A cable conduit enters a field robot's clear acrylic cover through a slot, and rain must not follow it. Design the seal.

The slot is 39 × 22 mm with round ends, in a flat sloping facet. The conduit is corrugated, 18 mm over its ribs, with grooves 1.2 mm deep. It passes the slot's centre at 55° from square to the facet, leaning up the slope, 5° off the slot's length toward the robot's front. It leaves the outer face 2 mm above that centre; from there the facet runs 27 mm down and 34 mm up. The conduit ends 12 mm below that point along its own axis, and its plug follows.

For service the conduit is pulled up through the seal with a 15 mm plug on its end, then pushed back. The seal has to stay on the cover while that happens and close again afterwards. It sits in sun and rain all season. We need a single piece a year.

A moulded grommet for a slanting tube would need its own mould. A flat collar cut from sheet does not, and 1.5 mm EPDM bends enough to let the ribs pass, though it does not fill the grooves between them. EPDM also stands sun and rain. It is laser-cut and bonded to the outside of the cover.

A round tube cut at 55° leaves an oval, so the opening is one too. Along the lean it is 30 mm, 1.4 less than the 31.4 that 18/cos 55° gives. Across, it is 17 mm, 1 less than the conduit, so the rubber presses all round a smooth 18 mm tube. The 15 mm plug passes freely.

On the bare conduit the collar does not keep the rain out. At the sides each groove stays open by 8.5 − 7.8 = 0.7 mm. The opening's lower end lies 15 × sin 55° = 12.3 mm down the conduit's axis, past the conduit's end at 12 mm, so it faces the 15 mm plug across a gap of 15 × cos 55° − 7.5 = 1.1 mm. The conduit's designer is therefore asked to make it smooth there: its grooves filled flush with flexible sealant over the last 35 mm, and a ring, 15 mm inside, 18 mm outside and 8 mm long, bonded on the plug against the conduit's end, with its lower edge chamfered to open the rubber on the way back in. The collar is drawn for that smooth tube, and needs both.

Outside, the collar measures 53 × 34 mm. Centred on the conduit and turned with its lean, it laps the slot by 5 mm at the lower end, 9 mm at the upper and at least 5 mm at the sides, which gives the adhesive enough width to hold while the conduit is pulled. Half its length is 26.5 mm, so it just stays on the flat of the facet.

The part in CadQuery (millimetres):

```python
"""Conduit collar. It closes the cover's slot round the conduit, which passes it at a slant."""

from math import cos, radians, sin
import cadquery as cq

THIN = 1.5
COVER_HALF, ROOF_HALF = 112, 68  # inside
COVER_LINE = [(-250, 176), (-250, 271), (-220, 311), (-138, 357), (54, 357), (175, 311)]  # inside, as (y, z)
ROOF_Z = COVER_LINE[3][1]
EAVE_Z = COVER_LINE[2][1]
CONDUIT_SLOT = (39, 22)
SPLAY = 8.5
REAR_HOOP_LEAN = -4
CONDUIT_D = 18


def conduit_way():
    """The conduit runs beside the leg of the rear hoop of the robot's cage."""
    splay, hoop_lean = radians(SPLAY), radians(REAR_HOOP_LEAN)
    return cq.Vector(-sin(splay), sin(hoop_lean) * cos(splay), cos(hoop_lean) * cos(splay))


hip = cq.Vector(ROOF_Z - EAVE_Z, 0, COVER_HALF - ROOF_HALF)  # square to the cover's left hip
lean = conduit_way().getAngle(hip)
# Smaller all round than the conduit's oval; it needs the conduit's grooves filled here, and a ring that carries its 18 on over the plug
across, along = CONDUIT_D / 2 - 0.5, CONDUIT_D / 2 / cos(lean) - 0.7
oval = [(along * cos(radians(a)), across * sin(radians(a))) for a in (-35, 0, 35, 90, 145, 180, 215, 270, -35)]
collar = (
    cq.Workplane("XY")
    .slot2D(CONDUIT_SLOT[0] + 14, CONDUIT_SLOT[1] + 12)
    .moveTo(*oval[0])
    .threePointArc(oval[1], oval[2])
    .threePointArc(oval[3], oval[4])
    .threePointArc(oval[5], oval[6])
    .threePointArc(oval[7], oval[8])
    .close()
    .extrude(THIN)
)

result = collar
```
